We need a hinge pin for the links of a small robot's tracks: 276,000 a year.

The links are ABS, and their knuckles interleave over 40.2 mm. Measure from the outer face of the outermost knuckle. That knuckle is 5.2 mm wide and belongs to the link that must grip the pin; its bores are 1.6 mm. The other link's bores are 1.75 mm, and it must turn freely. The first bore that the pin enters in each link has a lead-in; the others have none.

The pin goes in from the outer side, between two tread lugs 5.1 mm apart, and must not work its way out or stand proud of the inner end. The track pulls with 3.1 N at most. Floors are dry, but hands are not always.

A plain pin in this number is a job for cold heading: wire is cut, headed and pointed, with very little waste. I use C10C steel, zinc plated against damp hands.

The shank is 1.5 mm, so it has 0.25 mm of play in the free link and slips through the tight bores. The last 5 mm under the head carries a straight knurl, 1.62 mm in mean diameter, which bites into the 1.6 mm bore of the outer knuckle. The grip is only there, so the pin slides most of the way before it needs force.

The head is 2.6 mm across and 0.6 mm high. It passes between the lugs and stops the pin from going through. The shank is 39.5 mm long. With the head 0.4 mm off the outer knuckle, the pin ends 1.1 mm inside the inner face. Nothing stops it there, though, and a 40.5 mm shank would stand 0.3 mm proud when pressed home; this one ends 0.7 mm inside even with its head on the knuckle. A 0.3 mm chamfer helps it find each bore.

The model, in CadQuery:

```python
"""Track pin. z = 0 is the underside of the head, 0.4 mm outside the outer knuckle's face, and the shank points to -z."""

import cadquery as cq

PIN_D, PIN_L, PIN_HEAD_D, PIN_HEAD_H = 1.5, 39.5, 2.6, 0.6  # pressed home, the shank ends 0.7 inside the inner face
PIN_KNURL, PIN_POINT, PIN_HEAD_R = 5, 0.3, 0.25
BORE_SEAT = PIN_D + 0.1
PIN_NECK_D = BORE_SEAT + 0.02  # the mean of a straight knurl, whose crests are 0.2 over the seat

shank = cq.Workplane("XY").circle(PIN_D / 2).extrude(-PIN_L).faces("<Z").edges().chamfer(PIN_POINT)
neck = cq.Workplane("XY").circle(PIN_NECK_D / 2).extrude(-PIN_KNURL)
head = cq.Workplane("XY").circle(PIN_HEAD_D / 2).extrude(PIN_HEAD_H).faces(">Z").edges().fillet(PIN_HEAD_R)

result = shank.union(neck).union(head)
```
